- Closes the debris basket of a pool robot. The owner also carries the full basket by it, and opens it by hand to tip out the dirt.
- Datum: the basket's rim top for height; y rearward from the front axle.
- Rim: 197 mm wide, from y 26 to 202, with a bay about 95 mm wide cut in from the rear to y 149. The basket's moulding gate is in the middle of the rim's front edge. The walls inside are 2 mm thick and upright for the top 10 mm.
- Two lugs, one on each long side at y 102, have their undersides 16 mm below the rim and reach out to 98.5 mm from the middle. Above them, from y 89 to 115, the rim is cut back to the wall, 95 mm from the middle, so that an opened hook passes up without catching again.
- A lid shuts above it: 16.9 mm over the rim at y 32, 28 mm at y 102.
- The pump's suction lifts the cover with up to 2 kPa.
- Air must leave the basket as it sinks.
- 20,000 a year.

Suction is what this plate has to resist: 2 kPa on roughly 290 cm² is nearly 60 N upward. A 2.2 mm polypropylene plate alone would bow and open a gap. Four ribs up to 14.5 mm high stiffen it lengthwise, and the grip crosses it as a beam from hook to hook.

Some bowing remains, so the seal does not depend on a flat face. A lip 8 mm deep fits into the basket's mouth with 0.15 mm of play and stays engaged when the plate lifts. A short skirt outside keeps the long walls against it.

The hooks stand on the lugs' line and bend 0.9 mm over 16 mm, about 1.1 per cent strain, which polypropylene repeats for years. The grip has a 76 × 17 mm finger hole and ends less than 1 mm under the shut lid, which thus backs up the hooks.

Two 1.5 mm vents release the air. They also let a few fine grains through, which I accept.

The part in build123d (millimetres):

```python
"""Filter cover. z counts up from the pool's floor: the basket's rim top lies at z = 200."""

import functools
import math
from build123d import *

WALL = 2.5
DRAFT = 0.7  # degrees, on hidden walls
SLOPE = math.tan(math.radians(DRAFT))
DUCT_TOP = 104
BASKET_WALL, BASKET_TOP, BASKET_BOTTOM, BASKET_HALF = 2, 200, 30, (92, 95)  # half width at the bottom and at the top
BASKET_FRONT, BASKET_SUMP, BASKET_REAR, NOTCH_Y, NOTCH_X = 28.5, (80, 124), 203.5, 149, 47
BASKET_RIM, LATCH_Y, LATCH_W, LATCH_Z, BARB_W, GRIP_TOP = 3.5, 102, 24, 184, 10, 227.3  # the hooks lie on the line where the pump's pressure lifts the cover
BASKET_KNEE, PLUG_DEPTH, PLUG_PLAY, SKIRT_T = 190, 8, 0.15, 1.6  # above the knee the wall stands upright, between the cover's plug and its skirt
COVER_RIBS, COVER_RIB_TOP, COVER_VENTS = [(44, 142), (76, 194)], 216.7, [(-20, 125), (20, 125)]  # ribs: x, rear end


def both_sides(points):
    return [*points, *((-x, y) for x, y in reversed(points))]


def turned(*profile):
    with BuildPart() as body:
        with BuildSketch(Plane.XZ):
            Polygon(*profile, align=None)
        revolve(axis=Axis.Z)
    return body.part


def post(d, root, tip, slope=SLOPE):
    """A round post or core pin along z, d across at its tip and wider at its root."""
    return turned((0, root), (d / 2 + slope * abs(tip - root), root), (d / 2, tip), (0, tip))


def pin(d, z0, z1):
    return post(d, z0, z1, 0)


def slab(w, l, r, root, tip, at=(0, 0), draft=DRAFT):
    """A rounded block along z, w by l at its root and narrower at its tip."""
    with BuildPart() as body:
        with BuildSketch(Plane.XY.offset(root)):
            with Locations(at):
                RectangleRounded(w, l, r) if r else Rectangle(w, l)
        extrude(amount=abs(tip - root), dir=(0, 0, math.copysign(1, tip - root)), taper=draft)
    return body.part


def prism(plane, points, start, end):
    with BuildPart() as body:
        with BuildSketch(plane.offset(start)):
            Polygon(*points, align=None)
        extrude(amount=end - start, dir=plane.z_dir)
    return body.part


SIDE_LEAN = (BASKET_HALF[1] - BASKET_HALF[0]) / (BASKET_TOP - BASKET_BOTTOM)
REAR_LEAN = (BASKET_REAR - BASKET_SUMP[1]) / (BASKET_TOP - BASKET_BOTTOM)


def basket_half(z, inset=0.0):
    return BASKET_HALF[0] + SIDE_LEAN * (z - BASKET_BOTTOM) - inset


def basket_rear(z, inset=0.0):
    return BASKET_SUMP[1] + REAR_LEAN * (z - BASKET_BOTTOM) - inset * math.hypot(1, REAR_LEAN)


def pump_notch(grow):
    with BuildPart() as notch:
        with BuildSketch(Plane.XY.offset(60)) as plan:
            Polygon(*both_sides([(NOTCH_X + 2 + grow, NOTCH_Y - 2.4 - grow), (NOTCH_X + 6 + grow, 240)]), align=None)
            fillet(plan.vertices().group_by(Axis.Y)[0], 12 + grow)
        extrude(amount=170, taper=1)
    return notch.part


def basket_body(inset, top=BASKET_TOP):
    shelf, floor = DUCT_TOP + inset * WALL / BASKET_WALL, BASKET_BOTTOM + inset
    knee = basket_rear(BASKET_KNEE, inset)
    with BuildPart() as body:
        add(prism(Plane.YZ, [(BASKET_FRONT + inset, top), (BASKET_FRONT + 2 + inset, shelf), (BASKET_SUMP[0] - 4 + inset, shelf), (BASKET_SUMP[0] + inset, floor), (basket_rear(floor, inset), floor),
                             (knee, BASKET_KNEE), (knee + SIDE_LEAN * (top - BASKET_KNEE), top)], -110, 110))
        add(prism(Plane.XZ, both_sides([(basket_half(floor - 1, inset), floor - 1), (basket_half(top + 1, inset), top + 1)]), -250, 0), mode=Mode.INTERSECT)
        add(pump_notch(inset), mode=Mode.SUBTRACT)
    return body.part


RIM_HALF, RIM_FRONT, RIM_REAR = BASKET_HALF[1] + BASKET_RIM, BASKET_FRONT - 2.5, basket_rear(BASKET_KNEE) + BASKET_RIM


def filter_rim(root, tip, grow=0.0):
    with BuildPart() as rim:
        add(slab(2 * (RIM_HALF + grow), RIM_REAR - RIM_FRONT + grow, 5, root, tip, (0, (RIM_FRONT + RIM_REAR - grow) / 2)))
        add(pump_notch(0), mode=Mode.SUBTRACT)
    return rim.part


def barb_windows(grow=0.0):
    """The ways through the filter cover to the backs of its barbs; they lie outside the basket's wall."""
    x, ends = RIM_HALF - 1.4, (BASKET_TOP + 3, LATCH_Z - 0.1 - grow)
    return [slab(3.8 + 2 * grow, 2 * BARB_W, 0, *ends, (s * x, LATCH_Y)) & slab(9 + 2 * grow, BARB_W + 2.6 + 2 * grow, 0, *ends, (s * (x + 2.7), LATCH_Y), 3.2) for s in (-1, 1)]


@functools.cache
def make_filter_cover():
    top, x = BASKET_TOP + 2.2, RIM_HALF + 0.2
    with BuildPart() as hook:
        add(prism(Plane.XZ, [(x - 2, BASKET_TOP), (x - 0.2, BASKET_TOP), (x, LATCH_Z - 1.8), (x + 0.9, LATCH_Z - 4), (x + 1.8, LATCH_Z - 4), (x + 2.05, BASKET_TOP), (x + 2, top), (x - 2, top)], -150, -70))
        add(slab(250, LATCH_W - 4, 0, top + 1, LATCH_Z - 5, (0, LATCH_Y)), mode=Mode.INTERSECT)
        add(prism(Plane.XZ, [(x + 0.5, LATCH_Z - 0.1), (x - 1.1, LATCH_Z - 0.1), (x - 1.1, LATCH_Z - 0.6), (x + 0.5, LATCH_Z - 3)], -LATCH_Y - BARB_W / 2, -LATCH_Y + BARB_W / 2))
    mouth = lambda inset: basket_body(BASKET_WALL + inset).faces().sort_by(Axis.Z)[-1]
    with BuildPart() as plug:  # a lip all round fits into the basket's mouth, and stays shut when the pressure bows the cover
        extrude(mouth(PLUG_PLAY), amount=PLUG_DEPTH, dir=(0, 0, -1), taper=1.2)
        extrude(mouth(PLUG_PLAY + 1.8), amount=PLUG_DEPTH, dir=(0, 0, -1), taper=-DRAFT, mode=Mode.SUBTRACT)
    with BuildPart() as cover:
        add(filter_rim(BASKET_TOP, top, SKIRT_T + 0.2))
        add([hook.part, hook.part.mirror(Plane.YZ), plug.part])
        add(barb_windows(), mode=Mode.SUBTRACT)
        runs = [(RIM_FRONT + 5, LATCH_Y - LATCH_W / 2 - 2), (LATCH_Y + LATCH_W / 2 + 2, RIM_REAR - 6)]  # a skirt keeps the basket's long walls against the plug
        add([slab(SKIRT_T, y1 - y0, 0, BASKET_TOP, BASKET_TOP - 4, (s * (x + SKIRT_T / 2), (y0 + y1) / 2)) for s in (-1, 1) for y0, y1 in runs])
        add([slab(RIM_HALF - 12, SKIRT_T, 0, BASKET_TOP, BASKET_TOP - 4, (s * (RIM_HALF / 2 + 1), RIM_FRONT - 0.2 - SKIRT_T / 2)) for s in (-1, 1)])  # parted at the basket's gate
        add([slab(2, end - BASKET_FRONT - 3.5, 0, top - 1, COVER_RIB_TOP, (s * at, (end + BASKET_FRONT + 3.5) / 2)) for s in (-1, 1) for at, end in COVER_RIBS])  # their front ends lie just under the shut lid
        with Locations(*COVER_VENTS):
            add(pin(1.5, BASKET_TOP - 1, top + 1), mode=Mode.SUBTRACT)  # the basket's air leaves here
        with BuildPart(mode=Mode.ADD):  # grip: a beam from hook to hook, which the shut lid keeps down
            add(slab(2 * RIM_HALF, 3.6, 0, top - 1, GRIP_TOP + 1, (0, LATCH_Y)))
            with BuildSketch(Plane.XZ.offset(-LATCH_Y)) as grip:
                Polygon(*both_sides([(93, top - 1), (86, GRIP_TOP - 4), (30, GRIP_TOP)]), align=None)
                fillet(grip.vertices().group_by(Axis.Y)[1], 8)
            extrude(amount=3, both=True, mode=Mode.INTERSECT)
            add(finger_hole(LATCH_Y - 3, LATCH_Y + 3), mode=Mode.SUBTRACT)
    return cover.part


def finger_hole(y0, y1):
    with BuildPart() as hole:
        with BuildSketch(Plane.XZ.offset(-y1)):
            with Locations((0, BASKET_TOP + 12)):
                SlotOverall(76, 17)
        extrude(amount=y1 - y0)
    return hole.part


result = make_filter_cover()
```
